- Joins the rolling output hub in a robot's elbow to the fork that carries the wrist; leads run through it.
- Datum: the hub's front face, forward positive. Angles run from the left side (0°) to the top (90°).
- Hub: 136 mm diameter, 17 mm long, six M8 threads on a 122 mm circle, the first at 0°; a 5 mm pin at 45 mm radius and 15°, standing 6 mm out.
- Standing elbow nose: 142 mm diameter, from −57 to −33 mm. The tube should shield the gap round it. A 6 mm gauge pin enters the nose radially from 0°, at −49.5 mm.
- Fork's face: at +128 mm, with a bore 52 mm wide and 4 mm deep, six M6 threads on a 63 mm circle, the first at 30°, and a 5 mm pin at 31.5 mm radius and 0°, standing 6 mm out. The leads need a 40 mm way.
- Loads: 210 N·m bending, 170 N·m twist.
- Dust and splashes; 400 a year.

Two different flanges and a slim middle would waste most of a solid bar. A sand casting in A356 on one core comes near the shape, and all round faces are then turned.

The screws size the middle. M8 heads on the 122 mm circle leave 109 mm inside them, so a 94 mm tube with a 6 mm fillet clears them by 1.5 mm. The M6 screws go in from inside; their seats reach 74 mm, so the bore is 76 mm. Bending then gives 210,000/46,700 = 4.5 MPa, which is very little.

The hub end is a bell of 152 mm. It reaches back over the elbow's nose with 1 mm of gap all round, as a labyrinth against dust. A 6 mm hole in its side takes the gauge pin.

Both flanges are 14 mm thick. A spigot 3 mm long centres the fork, and a slip hole at each end takes the pin.

The model, in CadQuery:

```python
"""Forearm tube. x runs forward along its axis, y to the left, z up; the hub's front face, the brief's datum, is at x = 210."""

import math
import cadquery as cq

SPOT = 2  # depth of a spot face
LEAD = 0.8  # lead-in chamfer of seats and spigots
PLAY = 0.04  # a spigot is this much under its bore
CLEAR = {3: 3.4, 4: 4.5, 5: 5.5, 6: 6.6, 8: 9, 10: 11}
SLIP = 0.02  # a hole that slides over a shaft, key or dowel is this much larger
SMALL_DOWEL = 5
GAUGE_PIN = 6  # zeroing: at 0 degrees it passes through one link of an axis into a reamed hole in the other


def polar(r, angle, x=0, y=0):
    return x + r * math.cos(math.radians(angle)), y + r * math.sin(math.radians(angle))


def rims(*places):
    """Picks the circular edges about the x axis with these (diameter, x)."""
    return lambda e: e.geomType() == "CIRCLE" and any(
        abs(e.radius() - d / 2) < 1e-3 and abs(e.Center().x - x) < 1e-3 for d, x in places
    )


def dowel_hole(x, spot, depth, way):
    """A blind hole from x forward (or back) that ends in the drill's point."""
    d = SMALL_DOWEL + SLIP
    return (
        cq.Workplane("XY", origin=(x, *spot))
        .polyline([(0, 0), (0, d / 2), (way * depth, d / 2), (way * (depth + 0.3 * d), 0)])
        .close()
        .revolve(360, (0, 0, 0), (1, 0, 0))
    )


WAVE_4_FLANGE = (142, 11)
WAVE_4_DOWEL = polar(45, 15)
NOSE_D, ZERO_4_X = WAVE_4_FLANGE[0], 160.5  # the bell overlaps the nose as a labyrinth in front of the reducer's own seal
BELL_D, BELL_X, BELL_BORE, TUBE_D, TUBE_BORE, TUBE_END = 152, (155, 224), NOSE_D + 2, 94, 76, 338
HUB_D, HUB_X, FORK_SPIGOT, TUBE_WAY, TUBE_WEB = 136, (193, 210), 52, 40, 326
FORK_DOWEL = (31.5, 0)
TUBE_OUTSIDE = [(BELL_D, BELL_X[0]), (BELL_D, BELL_X[1]), (TUBE_D, BELL_X[1]), (TUBE_D, TUBE_END), (FORK_SPIGOT - PLAY, TUBE_END),
    (FORK_SPIGOT - PLAY, TUBE_END + 3)]
TUBE_INSIDE = [(HUB_D + PLAY, HUB_X[1]), (HUB_D + PLAY, HUB_X[0] - 2), (BELL_BORE, HUB_X[0] - 2), (BELL_BORE, BELL_X[0])]
TUBE_CORE = [(TUBE_WAY, TUBE_WEB - SPOT), (TUBE_BORE, TUBE_WEB - SPOT)]
PROFILE = [*TUBE_OUTSIDE, (TUBE_WAY, TUBE_END + 3), *TUBE_CORE, (TUBE_BORE, HUB_X[1]), *TUBE_INSIDE]

tube = (
    cq.Workplane("XY")
    .polyline([(x, d / 2) for d, x in PROFILE])
    .close()
    .revolve(360, (0, 0, 0), (1, 0, 0))
)
tube = tube.edges().filter(rims((TUBE_D, BELL_X[1]))).fillet(6)
tube = tube.edges().filter(rims((BELL_D, BELL_X[1]))).fillet(2)
tube = tube.edges().filter(rims((BELL_D, BELL_X[0]), (BELL_BORE, BELL_X[0]), (TUBE_D, TUBE_END))).chamfer(0.5)
tube = tube.edges().filter(rims((FORK_SPIGOT - PLAY, TUBE_END + 3), (HUB_D + PLAY, HUB_X[0] - 2))).chamfer(LEAD)

# hub bolts
tube = (
    tube.copyWorkplane(cq.Workplane("YZ", origin=(BELL_X[1], 0, 0)))
    .polarArray(122 / 2, 0, 360, 6)
    .hole(CLEAR[8], BELL_X[1] - HUB_X[1])
)

# fork bolts, spot-faced from inside the tube
tube = (
    tube.copyWorkplane(cq.Workplane(cq.Plane((TUBE_WEB - SPOT, 0, 0), (0, 1, 0), (-1, 0, 0))))
    .polarArray(63 / 2, 30, 360, 6)
    .cboreHole(CLEAR[6], 11, SPOT, TUBE_END - TUBE_WEB + SPOT)
)

# dowels
tube = tube.cut(dowel_hole(HUB_X[1], WAVE_4_DOWEL, 8, 1)).cut(dowel_hole(TUBE_END, FORK_DOWEL, 7, -1))

# zeroing hole
tube = (
    tube.copyWorkplane(cq.Workplane("ZX", origin=(ZERO_4_X, BELL_D / 2, 0)))
    .pushPoints([(0, 0)])
    .hole(GAUGE_PIN, (BELL_D - BELL_BORE) / 2 + 0.2)
)

result = tube
```
